This is the end board of a TV cabinet's case, 440 mm high and 400 mm deep outside. One design should serve both ends. Measure from mid-height (x) and mid-depth (y, to the rear), on the inner face.

Top and bottom are 18 mm boards with 45-degree ends. Angle dowels join them at mid-thickness: 6 mm, legs 22 mm, at y = -176, -64, 48 and 160. The 6 mm back has its front face at y = 182 and enters 7.5 mm. A 5 mm strip will complete the front edge.

Shelf pins are 5 mm and go in 8 mm, at y = -118 and 138. The shelf should sit at mid-height or 32 mm either way.

Two hinge plates are centred on x = ±144. Each takes 3.5 x 16 screws through 2 mm of steel: two at y = -141, 16 mm either side of centre, and one at y = -109. A child on the open door pulls the upper plate forwards with about 400 N.

Yearly need: 1,600.

Every hole pattern is symmetrical about mid-height. The same board, turned over, therefore fits the other end, and one router program covers all 1,600.

It is 18 mm plain MDF, to be painted, sawn at 45 degrees top and bottom to match its neighbours, and 395 mm deep to leave room for the front strip. The back's groove is 6.5 x 8 mm, which gives the panel 0.5 mm of play.

Six 5 mm holes, 8 deep, give the shelf its three heights. The hinge screws get 2.5 mm pilots, 14.5 deep. The screws reach 14 mm into the board, and 3.5 mm of it remains behind the pilots, so nothing shows outside. The 400 N pull runs along the face and loads three screws in shear, about 130 N each. It reaches the plate through the hinge's arm, which stands off the face, so it also pries at the rear screw. That hold in MDF should be tested.

The 6 mm holes for the angle dowels are bored into the mitres in a jig, with 1 mm of spare depth.

The part in OpenSCAD (millimetres):

```openscad
// Side.

$fn = 96;

DEPTH = 400;
CASE_H = 440;
BOARD = 18;
FRONT = -DEPTH / 2;
LIP = 5;                                    // solid oak on every front edge
BACK_T = 6;
BACK_Y = 182;
GROOVE_W = BACK_T + 0.5;
GROOVE_DEEP = 8;
DOWEL_ROOM = 1;
MITRE_DOWEL_D = 6;                          // angle dowels, a leg in the middle of each board
MITRE_LEG = 22;
MITRE_DOWELS_Y = [-176, -64, 48, 160];
MITRE_HOLE = BOARD / 2 + MITRE_LEG + DOWEL_ROOM;    // from the mitre's tip
DOOR_T = 22;
SYSTEM = 32;
PLATE_Y = DOOR_T + 37;
HINGE_Z = 144;
PILOT_D = 2.5;
PILOT_DEEP = 14.5;
SHELF_D = 340;
SHELF_GAP = 2;
SHELF_Y = BACK_Y - SHELF_GAP - SHELF_D / 2;
PIN_D = 5;
PIN_IN = 8;
PIN_SPAN = 8 * SYSTEM;
PINS_Y = [SHELF_Y - PIN_SPAN / 2, SHELF_Y + PIN_SPAN / 2];
BOTH = [-1, 1];
MIDDLE_PINS = [for (y = PINS_Y) [0, y]];
SPARE_PINS = [for (y = PINS_Y, s = BOTH) [s * SYSTEM, y]];
PLATE_SCREWS = [[-SYSTEM / 2, 0], [SYSTEM / 2, 0], [0, SYSTEM]];    // the third takes the prying of a door at its stop
PLATE_PILOTS = [for (s = BOTH, p = PLATE_SCREWS) [s * HINGE_Z + p[0], FRONT + PLATE_Y + p[1]]];
EPS = 0.01;


// Flat-bottomed holes down into the face at z = 0.
module bore(points, d, deep) {
    for (p = points)
        translate([p[0], p[1], -deep])
            cylinder(h = deep + EPS, d = d);
}


module mitred_board(length) {
    difference() {
        translate([0, FRONT + DEPTH, 0])
            rotate([90, 0, 0])
                linear_extrude(height = DEPTH - LIP)
                    polygon([
                        [-length / 2, 0],
                        [length / 2, 0],
                        [length / 2 - BOARD, BOARD],
                        [-length / 2 + BOARD, BOARD]
                    ]);

        // groove
        translate([-length / 2, BACK_Y, BOARD - GROOVE_DEEP])
            cube([length, GROOVE_W, GROOVE_DEEP + EPS]);

        for (s = BOTH)
            translate([s * length / 2, 0, BOARD / 2])
                rotate([0, s * 90, 0])
                    bore([for (y = MITRE_DOWELS_Y) [0, y]], MITRE_DOWEL_D, MITRE_HOLE);
    }
}


difference() {
    mitred_board(CASE_H);
    translate([0, 0, BOARD]) {
        bore(concat(MIDDLE_PINS, SPARE_PINS), PIN_D, PIN_IN);
        bore(PLATE_PILOTS, PILOT_D, PILOT_DEEP);
    }
}
```
